A battery pack must not rattle in a cleaning robot that gets knocked about and turned over. The pack, 205 g, lies in a cradle under a flat plastic cover, and two pads between them hold it down.

- The pack is two rows of cells side by side, each row 19 across, their axes 19 apart.
- From the crest of the cells to the cover are 1.3 mm.
- Each pad should press on both rows equally, and take up the pack's tolerance.
- It stays on the cover while the cover is fitted.
- Dry air, 5 to 45 °C, for the robot's life.
- 40,000 pads a year, two to a robot.

Foam 2 mm thick, cut from sheet on a steel-rule die: squeezed into 1.3 it gives up 0.7, about a third, which leaves travel both ways for a pack that is a little thick or thin. The foam is microcellular polyurethane, which keeps its spring: a common polyethylene or EVA foam, squeezed for years at up to 45 °C, would take a set and let the pack rattle.

The length follows from the round cells. Pressed in by 0.7, a row of 9.5 radius touches the foam for √(2 × 9.5 × 0.7) = 3.6 to either side of its crest. The crests lie 9.5 from the pad's middle, so it must reach at least 13.1; I make it 14, a pad 28 long. Across that it is 18 wide. The corners are rounded by 2, so that they don't peel when the pad is glued to the cover. It has no holes, and either face and either end will do, but its length must lie across the rows: turned a quarter, it would reach only 9 from its middle, short of both crests.

The part in CadQuery (millimetres):

```python
"""Battery pad."""

import cadquery as cq

PAD_X = 18
PAD_Y = 28
PAD_RADIUS = 2
PAD_T = 2


def make_battery_pad():
    return (
        cq.Workplane("XY")
        .rect(PAD_X, PAD_Y)
        .extrude(PAD_T)
        .edges("|Z")
        .fillet(PAD_RADIUS)
    )


result = make_battery_pad()
```
